A cargo bed 720 mm wide over its walls needs an end that one person drops by hand through 90 degrees and that then holds a 100 kg crate, 600 mm wide, at its outer edge. Heights count from the hinge pin, which lies 9 mm outside the inner face: hinge leaves take 4.8 mm rivets at 270 and 310 either side, height 20; a 700 mm stiffening tube takes six rivets at 130 pitch, height 55; stays pull 1.1 kN each on M8 U-bolts at 318 either side, heights 216 and 252; the walls end at 274. Latch catches lie against the side edges, flush with the outer walls, on rivets at heights 181 and 207, 21 mm out from the inner face. It lives outdoors, and 200 a year are made.

One person lifts it, so weight counts, yet the outer edge must work as a beam between the stays. I fold it from 3 mm 5052-H32, which bends well and resists weather; it weighs about 1.8 kg.

The sides and top have 30 mm rims that point outward, so the load slides over a flat inner face. The side rims stand at 360 mm from the middle and give the catches their seat. The top rim ends at 274, level with the walls. The hinge edge has no rim, as the leaves and the separate tube lie there.

A 600 mm crate on the edge bends it by 981 x (636 / 4 - 600 / 8) = 82 N m between the stays. With 60 mm of sheet helping the rim, that is about 110 MPa. The same weight at one point in the middle would pass the yield strength. The corners between rims stay open, which keeps folding simple.

The part in build123d (millimetres):

```python
"""Gate. Lies on its inner face, with y up from the hinge line."""

from build123d import *

SIDES = (-1, 1)
CLEAR = {3: 3.4, 4: 4.5, 5: 5.5, 6: 6.6, 8: 9, 10: 11, 12: 13.5}  # ISO 273, medium
HULL_W, SHEET = 720, 3
WALL_OUT = HULL_W / 2
TOP = 810
HULL_END = 750
PLATE_X = HULL_END - SHEET
HINGE_Z = 536
HINGE_Y = 290
LEAF_HOLE = 20
LEAF_PITCH = 40
GATE_RIM = 30
STIFFENER_AT = 55
STIFFENER_RIVETS = [130 * k - 325 for k in range(6)]
STAY_GATE = (318, 770)
EYE_R = 18
LATCH_Z, CATCH_X = 730, 753
CATCH_HOLES = [(15, s * 13) for s in SIDES]
RIVET_HOLE = 5


def both(y, z):
    return [(s * y, z) for s in SIDES]


def span(x0, x1, y0, y1, radius=0):
    """A rectangle between its edges."""
    with BuildSketch() as sketch:
        with Locations(((x0 + x1) / 2, (y0 + y1) / 2)):
            Rectangle(x1 - x0, y1 - y0)
        if radius:
            fillet(sketch.vertices(), radius)
    return sketch.sketch


def dots(points, diameter):
    with BuildSketch() as sketch:
        with Locations(*points):
            Circle(diameter / 2)
    return sketch.sketch


def flange(length, height, t):
    """A wall folded up on a radius of one thickness. The bend starts on the x axis, and the wall stands toward +y."""
    with BuildPart() as wall:
        with BuildSketch(Plane.YZ):
            with Locations((0, 2 * t)):
                Circle(2 * t)
                Circle(t, mode=Mode.SUBTRACT)
            add(span(0, 2 * t, 0, 2 * t), mode=Mode.INTERSECT)
            add(span(t, 2 * t, 2 * t, height))
        extrude(amount=length / 2, both=True)
    return wall.part


def hinge_screws():
    return [(s * HINGE_Y + k * LEAF_PITCH / 2, HINGE_Z - LEAF_HOLE) for s in SIDES for k in SIDES]


low, high = 1, TOP - HINGE_Z - 2 * SHEET
half = WALL_OUT - 2 * SHEET
with BuildPart() as part:
    extrude(span(-half, half, low, high), SHEET)
    with Locations((0, high)):
        add(flange(2 * half, GATE_RIM, SHEET))
    for s in SIDES:
        with Locations(Pos(s * half, (low + high) / 2) * Rot(0, 0, -90 * s)):
            add(flange(high - low, GATE_RIM, SHEET))
    with BuildSketch():
        add(dots([(y, LEAF_HOLE) for y, _ in hinge_screws()] + [(y, STIFFENER_AT) for y in STIFFENER_RIVETS], RIVET_HOLE))
        add(dots([p for s in SIDES for p in both(STAY_GATE[0], STAY_GATE[1] + s * EYE_R - HINGE_Z)], CLEAR[8]))
    extrude(amount=SHEET, mode=Mode.SUBTRACT)
    with BuildSketch(Plane.YZ):
        add(dots([(LATCH_Z - HINGE_Z + y, CATCH_X - PLATE_X + x) for x, y in CATCH_HOLES], RIVET_HOLE))
    extrude(amount=HULL_W, both=True, mode=Mode.SUBTRACT)

result = part.part
```
